This part carries the rear shaft bearing of a sealed servo motor and joins two square housings, 178 mm across flats. Datum: shaft axis; z = 0 on the front housing's face, positive rearward.
- Front housing: bore 166 H7; centre the bearing in it within 0.06 mm. Rear housing: bore 166, 9 deep, face at z = 10.
- Eight M6 screws on radius 92. Those at 30, 120, 210 and 300° hold this part alone, under the rear housing; those at 60, 150, 240 and 330° pass through.
- Bearing 30 × 72 × 19 from z = −18 to 1, free to slide, a 3 mm wave spring behind it; 420 N radial. The shaft goes on at 28 mm.
- Brake on z = 10, diameter 140, bore 52: three M6 on radius 60 at 105, 225, 345°; 62 N m.
- M4 earth lug facing forward, radius 62, 45°.
- Winding leads reach z = −14 outside radius 45.
- IP65; 3,000 a year.

Spigots on both sides, a deep bearing hub and many bosses suit a die casting in A380, turned where it mates. The front spigot and the bearing seat open to the same side, so one clamping can cut both true. The spigot is 165.97 h6, at most 0.05 mm off centre in its bore. The seat is 72.02 mm, so the bearing slides, and its floor at z = 4 leaves the spring its 3 mm.

The web is about 5 mm thick, with six ribs from hub to spigot. A boss 3 mm high centres the brake. Each brake screw sees 62 / (3 × 0.06) = 344 N, which friction under the screws carries; bosses give their threads depth.

Four screw heads sink 6.5 mm, below the rear housing's face. Each spigot has an O-ring groove that squeezes a 2 mm cord by a fifth. The earth boss is spot-faced and left unpainted, for contact.

The part in CadQuery (millimetres):

```python
"""Middle shield."""

import math
import cadquery as cq

STOCK = 0.5  # on die castings, where they are machined
EDGE_BREAK = 0.4  # chamfer on their cut edges that a hand meets
SHIELD_DRAFT = 1.5
FLANGE = 180
FLANGE_T = 18
TIE_R, TIE_ANGLES = 92, [a + b for a in (30, 60) for b in (0, 90, 180, 270)]
SHORT_TIES = TIE_ANGLES[:4]
TIE_CLEAR = 6.6
HOUSING, LAND, NOTCH = 178, 57, 68  # across flats; half a flank; where a corner's slanted floor begins
BORE = 166
SPIGOT_D, SPIGOT_L, SPIGOT_IN = BORE - 0.1, 8, 78
CENTRING_D = BORE - 0.03  # the front spigot, which centres the bearing in the front housing
ORING_AT = 2.5
ORING_W = 2.7
ORING_FLOOR = 81.4
HOUSING_L, SHIELD_T = 208, 10
SHIELD_Z = FLANGE_T + HOUSING_L
SHIELD_SINK = 6.5
SINK_D = 11
CAST_RIM = 2.6
REAR_BEARING, REAR_BEARING_Z = (30, 72, 19), 208  # 6306
REAR_HUB_END = -20
WAVE_H = 3
SHIELD_FLOOR = REAR_BEARING_Z + REAR_BEARING[2] + WAVE_H - SHIELD_Z
SHIELD_BOSS_TOP = -6
EARTH_STUD = (62, 45)
BRAKE_D = 140
BRAKE_BORE = 52
BRAKE_BOSS_H = 3
BRAKE_BOLT_R = 60
BRAKE_BOLT_ANGLES = (105, 225, 345)
BRAKE_PILOT = BRAKE_BORE - 0.08


def polar(r, angle):
    return r * math.cos(math.radians(angle)), r * math.sin(math.radians(angle))


def level(z):
    return cq.Workplane("XY", origin=(0, 0, z))


def turned(corners):
    """A round piece about Z, from half its section through (r, z) or (r, z, fillet radius)."""
    ring = [c[:2] for c in corners]
    section = cq.Sketch().polygon([*ring, ring[0]])
    for r, z, radius in (c for c in corners if len(c) > 2):
        section = section.reset().vertices(cq.NearestToPointSelector((r, z, 0))).fillet(radius)
    return cq.Workplane("XZ").placeSketch(section).revolve(360, (0, 0), (0, 1))


def bored(path):
    """The room inside a bore's path, from its mouth to its floor."""
    return turned([(0, path[0][1]), *path, (0, path[-1][1])])


def spigot_path(face, way, d):
    """A spigot from its end to its shoulder: lead-in and seat."""
    r, end = d / 2, face + way * SPIGOT_L
    return [(r - 0.5, end), (r, end - way), (r, face)]


def spigot_cut(face, way, d):
    """What the lathe takes from a shield round a spigot, with the O-ring's groove."""
    (lead, seat, root), out = spigot_path(face, way, d), face + way * (SPIGOT_L + 2)
    near, far = face + way * ORING_AT, face + way * (ORING_AT + ORING_W)
    groove = [(seat[0], far), (ORING_FLOOR, far), (ORING_FLOOR, near), (seat[0], near)]
    return turned([(SPIGOT_IN - 2, out), (SPIGOT_IN - 2, lead[1]), lead, seat, *groove, root, (FLANGE, face), (FLANGE, out)])


def housing_outline(z):
    half = HOUSING / 2
    corner = [(half, LAND), (NOTCH, LAND), (LAND, NOTCH), (LAND, half)]
    ring = [
        *corner,
        *[(-y, x) for x, y in corner],
        *[(-x, -y) for x, y in corner],
        *[(y, -x) for x, y in corner],
    ]
    wire = cq.Wire.makePolygon([cq.Vector(x, y, z) for x, y in ring], close=True)
    return level(z).add(wire.fillet2D(1.5, wire.Vertices())).toPending()


def ribs(inner, outer, floor, height, first):
    """Six cast ribs that stand on a shield's web."""
    return (
        level(floor)
        .polarArray((inner + outer) / 2, first, 360, 6)
        .rect(outer - inner, 4.5)
        .extrude(height, taper=3)
    )


def coring(top, floor):
    """The trough that a die casting has between its spigot and its rim."""
    core = turned([(0, top), (BORE / 2 + 0.6, top), (BORE / 2 + 0.6 + 0.035 * (top - floor), floor), (0, floor)])
    return housing_outline(top).offset2D(-CAST_RIM).extrude(floor - top, taper=2).cut(core)


REAR_SEAT = [(REAR_BEARING[1] / 2 + 0.51, REAR_HUB_END), (REAR_BEARING[1] / 2 + 0.01, REAR_HUB_END + 1), (REAR_BEARING[1] / 2 + 0.01, SHIELD_FLOOR), (20, SHIELD_FLOOR)]
BRAKE_BOSS = [(20, SHIELD_T + BRAKE_BOSS_H), (BRAKE_PILOT / 2 - 0.5, SHIELD_T + BRAKE_BOSS_H), (BRAKE_PILOT / 2, SHIELD_T + BRAKE_BOSS_H - 0.5), (BRAKE_PILOT / 2, SHIELD_T), (BRAKE_D / 2 + 1, SHIELD_T)]
BRAKE_BOLTS = [polar(BRAKE_BOLT_R, a) for a in BRAKE_BOLT_ANGLES]


def shield_casting():
    face, back, seat = -STOCK, SHIELD_T + STOCK, REAR_BEARING[1] / 2
    nose, tail, boss = face - SPIGOT_L, back + SPIGOT_L, back + BRAKE_BOSS_H
    web = turned([
        (22, boss), (BRAKE_BORE / 2 + 0.3, boss), (BRAKE_BORE / 2 + STOCK, back), (BRAKE_D / 2 + 0.5, back), (BRAKE_D / 2 + 0.7, back - 1), (SPIGOT_IN, back - 1, 1.5), (SPIGOT_IN + 0.6, tail),
        (BORE / 2 + 0.3, tail), (BORE / 2 + 0.6, back), (BORE / 2 + 0.6, face), (BORE / 2 + 0.3, nose), (SPIGOT_IN + 0.7, nose), (SPIGOT_IN, SHIELD_FLOOR + 0.5, 2),
        (seat + 5.8, SHIELD_FLOOR + 0.5, 2), (seat + 5, REAR_HUB_END), (seat - 0.25, REAR_HUB_END), (seat - 1.1, SHIELD_FLOOR - STOCK), (22.6, SHIELD_FLOOR - STOCK)])
    bolt_boss = cq.Solid.makeCone(6, 6.4, SHIELD_FLOOR + 1 - SHIELD_BOSS_TOP)
    earth_boss = cq.Solid.makeCone(5, 5.4, SHIELD_FLOOR + 1 + STOCK - SHIELD_BOSS_TOP)
    casting = (
        housing_outline(face)
        .extrude(back - face, taper=SHIELD_DRAFT)
        .cut(coring(back, back - SHIELD_SINK))
        .cut(level(face).circle(SPIGOT_IN + 2).extrude(back - face))
        .union(web)
        .union(ribs(seat + 4, SPIGOT_IN + 2, SHIELD_FLOOR + 0.5, -8, EARTH_STUD[1]))
    )
    for x, y in BRAKE_BOLTS:
        casting = casting.union(cq.Workplane(obj=bolt_boss.moved(cq.Location((x, y, SHIELD_BOSS_TOP)))))
    x, y = polar(*EARTH_STUD)
    return casting.union(cq.Workplane(obj=earth_boss.moved(cq.Location((x, y, SHIELD_BOSS_TOP - STOCK)))))


shield = (
    shield_casting()
    .cut(spigot_cut(0, -1, CENTRING_D))
    .cut(spigot_cut(SHIELD_T, 1, SPIGOT_D))
    .cut(bored(REAR_SEAT))
    .cut(turned([*BRAKE_BOSS, (BRAKE_BOSS[-1][0], SHIELD_T + 5), (BRAKE_BOSS[0][0], SHIELD_T + 5)]))
    .cut(level(0).pushPoints([polar(TIE_R, a) for a in TIE_ANGLES]).circle(TIE_CLEAR / 2).extrude(SHIELD_T))
    .cut(level(SHIELD_T).pushPoints([polar(TIE_R, a) for a in SHORT_TIES]).circle(SINK_D / 2).extrude(-SHIELD_SINK))
    .cut(level(SHIELD_T).pushPoints(BRAKE_BOLTS).circle(3).extrude(SHIELD_BOSS_TOP - SHIELD_T))  # M6
    .cut(level(SHIELD_BOSS_TOP).center(*polar(*EARTH_STUD)).circle(SINK_D / 2).extrude(-2 * STOCK))  # spot face, left bare for the earth lug
    .cut(level(SHIELD_BOSS_TOP).center(*polar(*EARTH_STUD)).circle(2).extrude(SHIELD_T - SHIELD_BOSS_TOP))  # M4
)
for z in (0, SHIELD_T):
    flats = [f for f in shield.faces("|Z").vals() if abs(f.Center().z - z) < 0.01]
    widest = max(flats, key=lambda f: f.BoundingBox().DiagonalLength)
    shield = shield.newObject(widest.outerWire().Edges()).chamfer(EDGE_BREAK)

result = shield
```
